A drone's rotor tilts through 90° on a tube, and this part limits the swing if the servo overruns. Datum: a shoulder on the shaft. From there a 14 mm seat runs outwards, with a 3 mm cross pin 5.5 mm along.

Two fixed posts, 7 mm in diameter, stand parallel to the shaft, 17.0 mm from its axis and opposite each other. They reach from 10 to 22 mm along, where a fixed plate begins. At mid-travel the arm points square to the line between the posts; the pin lies square to the arm. Contact must come 4° past each end of the 90°.

The drive can push with 8.4 N m against a post. Keep within 13 mm of the axis where the posts' screw heads are, from 7 to 10 mm along. It must come off the shaft for service. Twenty a year.

At contact the arm has turned 49° from the middle, so 41° remain to the post. The post's centre then lies 17.03 × sin 41° = 11.2 mm beside the arm's centre line. Less its 3.5 mm radius, that leaves a half width of 7.7 mm, so the finger is 15.4 mm wide. It reaches 19 mm from the axis and touches 12.9 mm out, on its flat side, with 8.4/0.0129 = 650 N.

The hub is 22 mm in diameter and 11 mm long, which clears the screw heads. The finger follows from 11 to 17 mm along, beside the posts and 5 mm short of the plate. The pin passes two 4 mm walls. At their mean radius each takes 8.4/0.018 = 470 N, or 39 MPa on 3 × 4 mm.

I mill it hub up from 7075-T6, which stands repeated knocks on the contact face better than a softer alloy, and anodise it. Radii of 3.5 mm join finger and hub.

CAD program (build123d, mm):

```python
"""Stop arm. Its finger, on +X, meets a post just past each end of the tilt."""

import math
from build123d import *

LEAD_IN = 0.5  # chamfer at the bore's mouth, on the shoulder's side only
SEAT_D = 14
CAP_SCREW = (11, 13)
FACE_W = 6
HUB_D = 22
HUB_L = 11
PIN_D = 3
TILT_RANGE = 90
OVERRUN = 4
POST_D = 7


def sin(a):
    return math.sin(math.radians(a))


def bore(d, depth):
    """Sinks a bore with a lead-in along +Z at the present locations."""
    Cylinder(d / 2, depth, align=UP, mode=Mode.SUBTRACT)
    Cone(d / 2 + LEAD_IN, d / 2, LEAD_IN, align=UP, mode=Mode.SUBTRACT)


UP = (Align.CENTER, Align.CENTER, Align.MIN)


def pinned_hub(outline):
    with BuildPart() as part:
        Cylinder(HUB_D / 2, HUB_L, align=UP)
        with BuildSketch(Plane.XY.offset(HUB_L)):
            add(outline)
        extrude(amount=FACE_W)
        bore(SEAT_D, HUB_L + FACE_W)
        with Locations(Plane((0, 0, HUB_L / 2), z_dir=(0, 1, 0))):
            Cylinder(PIN_D / 2, HUB_D + 1, mode=Mode.SUBTRACT)
    return part.part


FINGER_HALF = round(math.hypot(*CAP_SCREW) * sin(90 - TILT_RANGE / 2 - OVERRUN) - POST_D / 2, 1)

with BuildSketch() as outline:
    Circle(HUB_D / 2)
    with Locations((9, 0)):
        RectangleRounded(20, 2 * FINGER_HALF, 2)
    fillet([v for v in outline.vertices() if 0 < v.X < HUB_D / 2], 3.5)

result = pinned_hub(outline.sketch)
```
